Two identical uprights hold an FPV camera in a quadcopter's nose; 10,000 a year. Datum: axis of the nose post, on the floor plate's top face; x forward, y up.

Floor and deck are 2.5 mm thick and 30 mm apart on posts. They have slots of 2.1 x 3.65 mm for the upright: in the floor at x = 4.5, in the deck at x = -1.5 and -24.5. The post, 6 mm across its collars, stands right beside the upright. The camera has two M2 screws on each side, 5 mm apart, one above the other when level, and must tilt up by 45 degrees. Cable ties come down through the deck at x = -9, -14.5 and -20 and need 1.5 mm beneath it. Behind x = -21 keep the lowest 8 mm free, so that an arm can be pulled out. No screws into the upright itself. Frames for flight are cut from carbon-epoxy only.

The slots call for a 2 mm sheet with 3.6 mm tabs, so I rout the upright from 2 mm carbon-epoxy twill. The tabs are 2.4 mm long and stay within the plates.

With no screws of its own, it is held by pinching: the shoulders are 30.04 mm apart against 30 mm posts. That relies on accurate posts and needs a trial. Reliefs beside the front tab and the foot's tab let the cutter reach the shoulder line, so the shoulders seat flat.

The pivot hole is at (6, 17), ahead of the post. An arc slot of 5 mm radius starts straight below it and runs 50 degrees forward, which covers the 45 asked. The nose reaches x = 16. A saddle 2 mm deep in the top edge passes all three ties. It runs on at full depth to the rear tab's front flank at x = -22.7, because a shoulder in front of that tab, from x = -19 to -21, would block the tie at x = -20. The rear tab so has neither shoulder nor relief, and the shoulders beside the front tab do the pinching. The foot ends at x = -20, and behind it the edge rises clear of the arm's path.

The model, in build123d:

```python
"""Camera plate."""

from functools import cache
from build123d import *

ARM_T = 5
DOUBLER_T = 3  # plate that clamps the arms to the floor
CAMERA_PLATE_T = 2
CORNER_R = 0.8  # smallest inside radius in the plates, but for the tab slots
M2_CLEAR = 2.2
SHORT_POST = 22  # from that plate up to the deck
LONG_POST = SHORT_POST + ARM_T + DOUBLER_T  # 30, on the bottom plate
CAMERA_NIP = 0.04  # the top screws pinch each plate between the two decks before these seat on the standoffs
CAMERA_PLATE_H = LONG_POST + CAMERA_NIP  # over its shoulders
CAMERA_PIVOT = (6, 17)  # M2 side screw: ahead of the nose standoffs, and over the bottom plate
CAMERA_LOCK_R, CAMERA_LEVEL, CAMERA_TILT = 5, -90, 50
TAB_W, TAB_H, TAB_LEAD = 3.6, 2.4, 0.3
TAB_RELIEF = (1.7, 1)  # width and depth of the cutter's run-out beside a tab
FRONT_TAB, REAR_TAB = -1.5, -24.5  # behind the nose standoffs, so negative
FOOT_TAB = 4.5
CAMERA_NOSE = [(9.5, 0, 0.5), (9.5, 6, 8), (16, 16, 2), (16, 22, 2), (12, 28, 6), (8, CAMERA_PLATE_H, 2)]
# The saddle runs on to the rear tab, so that all three ties pass through the deck's slots
CAMERA_SADDLE = [(-6.5, CAMERA_PLATE_H, 0.5), (-7.5, 28, 1.5), (REAR_TAB + TAB_W / 2, 28, 1.5)]
CAMERA_BACK = [(REAR_TAB - TAB_W / 2, 12, 3), (-20, 8, 3), (-20, 0, 0.5)]


def rounded(corners):
    """A face from corners (x, y, radius)."""
    with BuildSketch() as sketch:
        with BuildLine():
            FilletPolyline([c[:2] for c in corners], radius=[c[2] for c in corners], close=True)
        make_face()
    face = sketch.face()
    return face if face.normal_at().Z > 0 else -face


def whole(half):
    """The corners of a half, and their mirror image across the centre line."""
    return half + [(-x, y, r) for x, y, r in reversed(half) if x]


def tab(at, shoulder, way):
    """The two flanks of a tab that stands up (way 1) or down (-1) from a shoulder, each with its relief."""
    relief_w, relief_depth = TAB_RELIEF
    flank = [(TAB_W / 2 + relief_w, 0, 0), (TAB_W / 2 + relief_w, -relief_depth, CORNER_R),
             (TAB_W / 2, -relief_depth, CORNER_R), (TAB_W / 2, TAB_H, TAB_LEAD)]
    return [(at + way * across, shoulder + way * up, r) for across, up, r in whole(flank)]


@cache
def make_camera_plate():
    front_tab = tab(FRONT_TAB, CAMERA_PLATE_H, 1)
    rear_tab = tab(REAR_TAB, CAMERA_PLATE_H, 1)[3:-3]  # its flanks run on into the saddle and the plate's edge, without reliefs
    foot_tab = tab(FOOT_TAB, 0, -1)
    with BuildPart() as plate:
        with BuildSketch():
            add(rounded(CAMERA_NOSE + front_tab + CAMERA_SADDLE + rear_tab + CAMERA_BACK + foot_tab))
            with BuildLine(mode=Mode.PRIVATE):
                swing = CenterArc(CAMERA_PIVOT, CAMERA_LOCK_R, CAMERA_LEVEL, CAMERA_TILT)
            SlotArc(swing, M2_CLEAR, mode=Mode.SUBTRACT)
        extrude(amount=CAMERA_PLATE_T)
        with Locations(CAMERA_PIVOT):
            Hole(M2_CLEAR / 2)
    return plate.part


result = make_camera_plate()
```
